One plate closes the gear side of a robot's bend drive and carries one side of the joint.

Datum: joint axis at y 0, z 0; x outward from the drive housing's face.
- Housing: y −42.6 to −24.5, z −14 to −5.5. M2.5 threads at y −36.5 and −30.2, z −9.7; 2 mm dowels at (−40.8, −9.7) and (−26.3, −7.4).
- Joint bearing on the axis, 7 × 11 × 3, its 12.2 flange from x 2.4 to 3.0. Inside it, a gear hub 21 across ends at x 2.0.
- Pinion shaft bearing, same size, at (−33.75, 4.14).
- Pin for the idler at (−22.83, 2.80), 4.025 across where it is pressed in, loaded with 230 N, 2.8 mm inside x 0.
- Angle sensor board, 18.4 × 11.5, at x 8.0, on M1.6 screws at z ±7.25; its 0.4 mm lead runs rearward.
- Skin: inner face at x 5.4, with a 19.4 hole round the joint; floor at z −14. A slot in its top, from x −0.2 to 3.2 and from y −41.3 forward, shows the plate's edge, flush at z 16.

Sixty a year.

Gear centres of 23 and 11 mm depend on three holes, so all three seats and both dowel holes are milled in one holding, in 6061-T6.

The joint bearing must clear the gear hub, while the pinion's bearing lies at the housing's face. The plate therefore steps: a rear part from x 0 to 3, and an arm from x 3 to 5.4 that reaches round the joint. They overlap from y −26 to −17.8. The idler's pin is pressed in there, where 5.4 mm of metal backs its overhung 230 N.

Both bearing seats are 10.99 mm, for a light press, and go right through, so the flanges locate the bearings.

A pad, 13 × 18.4 mm with rounded ends, lifts the sensor board to x 8 and passes the skin's 19.4 mm hole. The joint's bore runs on through it, so the sensor faces the pivot. A groove 3 mm wide and 1 mm deep takes the lead under the skin.

The model, in OpenSCAD:

```openscad
// Gear plate. The housing's face, x 0 in the brief, is x 17.6 here; y and z are the same.

$fn = 96;
eps = 0.01;

HALF_H = 16;
WALL = 2;
BAY_H = HALF_H - WALL;
FORK_X = [-24.5, 23];  // inner faces of the cheeks
MODULE = 0.5;
JOINT_TEETH = 66;
IDLER_TEETH = 26;
PINION_TEETH = 18;
TRAIN_ANGLE = 7;  // the line of joint gear, idler and pinion rises so much
IDLER_R = MODULE * (JOINT_TEETH + IDLER_TEETH) / 2;
SPRING_R = IDLER_R + MODULE * (IDLER_TEETH + PINION_TEETH) / 2;
IDLER_AT = IDLER_R * [-cos(TRAIN_ANGLE), sin(TRAIN_ANGLE)];
SPRING_AT = SPRING_R * [-cos(TRAIN_ANGLE), sin(TRAIN_ANGLE)];
PIVOT_BEARING = [7, 11, 3, 12.2];
DOWEL_D = 2;
// the dowels' holes are so much over size; the bearings' seats so much under
TIGHT = 0.02;
SNUG = 0.01;
PLATE_X = [17.6, 20.6, FORK_X[1]];
PLATE_Y = [-41, -26, -17.8];
PLATE_R = 11.5;
PLATE_SCREWS_Y = [-36.5, -30.2];
BAR_SCREW_Z = -9.7;
PLATE_DOWELS = [[-40.8, BAR_SCREW_Z], [-26.3, -7.4]];
BAR_HEEL = [13, -42.6];
// the joint's sensor lies on a pad of the gear plate
SENSOR_SIZE = [18.4, 11.5, 0.8];
SENSOR_SCREW = 7.25;
SENSOR_SEAT_X = 25.6;
SENSOR_PAD_W = 13;
// in the gear plate, for that sensor's lead
RIBBON_GROOVE_X = 22;
RIBBON_GROOVE_Z = -1.6;
RIBBON_GROOVE_W = 3;

function unit(v) = v / norm(v);

// The arc that rounds corner p, between its neighbours a and b, counterclockwise.
function arc(a, p, b, r) =
    let (
        u = unit(a - p),
        v = unit(b - p),
        half = acos(u * v) / 2,
        centre = p + unit(u + v) * r / sin(half),
        start = atan2(u[0], -u[1]),
        turn = 180 - 2 * half,
        steps = ceil($fn * turn / 360)
    )
    [for (i = [0 : steps]) centre + r * [cos(start + turn * i / steps), sin(start + turn * i / steps)]];

// A convex outline through corners [u, v] or [u, v, radius], counterclockwise.
module outline(corners) {
    n = len(corners);
    xy = [for (c = corners) [c[0], c[1]]];
    polygon([
        for (i = [0 : n - 1])
            each len(corners[i]) == 3
                ? arc(xy[(i + n - 1) % n], xy[i], xy[(i + 1) % n], corners[i][2])
                : [xy[i]]
    ]);
}

module centred(width, height, radius) {
    outline([
        [-width / 2, -height / 2, radius],
        [width / 2, -height / 2, radius],
        [width / 2, height / 2, radius],
        [-width / 2, height / 2, radius]
    ]);
}

// Extrudes a (y, z) sketch from x0 to x1.
module slab(x0, x1) {
    translate([x0, 0, 0])
        rotate([90, 0, 90])
            linear_extrude(height = x1 - x0)
                children();
}

// A hole along +x (1) or -x (-1), with a 90 degree countersink of diameter sink.
module hole(at, along, d, depth, sink = 0) {
    translate(at) rotate([0, 90 * along, 0]) {
        translate([0, 0, -eps])
            cylinder(h = depth + eps, d = d);
        if (sink > 0)
            translate([0, 0, -eps])
                cylinder(h = sink / 2 + eps, r1 = sink / 2 + eps, r2 = 0);
    }
}

// A reamed hole with a chamfer at its mouth.
module seat(at, d, depth, lead_in = 0.3) {
    hole(at, 1, d, depth, round(10 * (d + 2 * lead_in)) / 10);
}

// Slides over a dowel.
module dowel_hole(at, depth) {
    seat(at, DOWEL_D + TIGHT, depth, 0.2);
}

module ribbon_groove() {
    low = RIBBON_GROOVE_Z - RIBBON_GROOVE_W / 2;
    high = RIBBON_GROOVE_Z + RIBBON_GROOVE_W / 2;
    r = RIBBON_GROOVE_W / 2 - 0.1;
    slab(RIBBON_GROOVE_X, PLATE_X[2] + eps)
        outline([
            [PLATE_Y[1] - eps, low],
            [-SENSOR_PAD_W / 2, low, r],
            [-SENSOR_PAD_W / 2, high, r],
            [PLATE_Y[1] - eps, high]
        ]);
}

module body() {
    rear = PLATE_Y[0];
    root = PLATE_Y[1];
    front = PLATE_Y[2];

    slab(PLATE_X[0], PLATE_X[1])
        outline([
            [BAR_HEEL[1] - 0.4, -BAY_H + 0.1, 1],
            [front, -BAY_H + 0.1, 2],
            [front, HALF_H, 2],
            [rear, HALF_H, 1]
        ]);
    difference() {
        slab(PLATE_X[1], PLATE_X[2])
            outline([
                [root, -PLATE_R, 1],
                [PLATE_R, -PLATE_R, PLATE_R - 0.1],
                [PLATE_R, PLATE_R, PLATE_R - 0.1],
                [root, PLATE_R, 1]
            ]);
        ribbon_groove();
    }
    slab(PLATE_X[2], SENSOR_SEAT_X)
        centred(SENSOR_PAD_W, SENSOR_SIZE[0], SENSOR_PAD_W / 2 - 0.1);
}

difference() {
    body();

    // bearings and idler
    seat([PLATE_X[1], 0, 0], PIVOT_BEARING[1] - SNUG, 6);
    seat([PLATE_X[0], SPRING_AT[0], SPRING_AT[1]], PIVOT_BEARING[1] - SNUG, 4);
    seat([PLATE_X[0], IDLER_AT[0], IDLER_AT[1]], 4, 6.4, 0.2);

    for (p = PLATE_DOWELS)
        dowel_hole([PLATE_X[0], p[0], p[1]], 6.4);

    // M1.6 threads for the sensor's screws
    for (side = [-1, 1])
        hole([SENSOR_SEAT_X, 0, side * SENSOR_SCREW], -1, 1.6, 5.8);

    for (y = PLATE_SCREWS_Y)
        hole([PLATE_X[1], y, BAR_SCREW_Z], -1, 2.7, 3.5, 5.7);
}
```
